Upper front window of an assembly machine's hood. The operator watches the work through it, and it keeps arms out.

- The opening between two posts and two rails is 820 mm wide and 405 mm high.
- All four have slots 13.2 mm deep. Clip strips with a channel 4 mm wide and 8 mm deep hold the sides over the lowest 320 mm.
- Corner brackets fill the two upper corners, 40 mm along post and rail.
- The pane slides up between the posts before the lower rail is fitted, and then stands in that rail's slot.
- A person may lean on its middle with 100 N; it must not leave its slots.
- The hall's temperature changes by up to 30 K.
- 20 a year.

The pane has to be clear, and at 20 a year it should need no tool. Laser-cut acrylic comes off the machine with clean edges, and 4 mm suits the strips.

It is 834 mm wide, so each side enters its slot by 7 mm. The lower edge goes down 13.2 mm and stands on the slot's floor; the upper edge enters by 7 mm. Leaning with 100 N bows it by about 15 mm. That draws its edges in by 8/3 x 15² / 405 = 1.5 mm in all, so it stays in its slots.

Over 30 K the width changes by about 1.8 mm, or 0.9 mm a side, and the strips leave 1 mm behind each edge. Both upper corners are cut back, with a slanting edge, to clear the brackets, so the pane slides up after these are tight.

CAD program (build123d, mm):

```python
"""Front pane."""

from build123d import *

WIDTH = 900
TUBE = 40
FRAME_TOP = 595
LONG_SPAN = WIDTH - 2 * TUBE
DECK_T = 15
DECK = FRAME_TOP + DECK_T
PROFILE = 40
SLOT_DEPTH = 13.2
POST = 855
HOOD_TOP = DECK + POST
TOP_RAIL_Z = HOOD_TOP - PROFILE / 2
MID_RAIL_Z = 1000
GUSSET = 40
PANE_T = 4
PANE_LAP = 7


def outline(corners):
    """A sketch through corners (x, y), or (x, y, radius) where they are rounded."""
    with BuildSketch() as sketch:
        Polygon(*[c[:2] for c in corners], align=None)
        for x, y, r in (c for c in corners if len(c) == 3):
            fillet(sketch.vertices().sort_by_distance((x, y, 0))[0], r)
    return sketch.sketch


def slab(sketch, plane, start, end, mode=Mode.ADD):
    """Extrudes a sketch, laid on plane, from start to end along the plane's normal."""
    extrude(plane.offset(start) * sketch, amount=end - start, dir=plane.z_dir, mode=mode)


def slot_pane(width, height, sunk):
    """A pane for an opening with its lower middle at the origin; the upper corners clear the gussets."""
    a, clear = width / 2, GUSSET + 3
    half = [(a + PANE_LAP, -sunk), (a + PANE_LAP, height - clear), (a - 6, height - clear, 2), (a - clear, height - 6, 2), (a - clear, height + PANE_LAP)]
    return outline(half + [(-c[0], *c[1:]) for c in half[::-1]])


with BuildPart() as pane:
    slab(slot_pane(LONG_SPAN, TOP_RAIL_Z - MID_RAIL_Z - PROFILE, SLOT_DEPTH), Plane.XY, -PANE_T / 2, PANE_T / 2)

result = pane.part
```
